A quadcopter of up to 1.8 kg lands on grass, gravel and hard floors. It stands on four feet, one under each arm, and this is the foot.

- It attaches to a flat metal land under the arm, 25 mm long and about 10.4 mm wide. The arm has grooves beyond both ends of the land, so nothing holds there.
- Screw heads in the middle of the aircraft hang 4.65 mm below the arms' undersides. They must stay at least 5 mm off flat ground.
- It should soften a firm touchdown and not scratch a table.
- Buyers replace worn feet themselves, without tools.
- 12,000 a year, at a few cents each.

The height follows from the screw heads: 4.65 + 5 = 9.65 mm at least. I take 11 mm, which leaves 6.35 mm under the heads and some room for the foam to compress.

Closed-cell EVA foam suits the soft landing and the damp. At rest each foot carries a quarter of 17.7 N on about 230 mm², only 19 kPa, so it should hardly sink. How far it squashes in a hard landing has to be tried.

At 24 x 10 mm it fills the land and stays just inside its edges, which gives the adhesive all the metal there is. The corners have a 3.5 mm radius, because sharp foam corners catch in grass and start to peel.

The shape is a plain block, so a steel-rule die cuts it from adhesive-backed sheet in one stroke. To replace it, the buyer pulls off the old one and sticks on another.

CAD program (CadQuery, mm):

```python
"""Landing pad."""

import cadquery as cq

FOOT_L, FOOT_W, FOOT_H, FOOT_R = 24, 10, 11, 3.5

pad = (
    cq.Workplane("XY")
    .rect(FOOT_L, FOOT_W)
    .extrude(FOOT_H)
    .edges("|Z")
    .fillet(FOOT_R)
)

result = pad
```
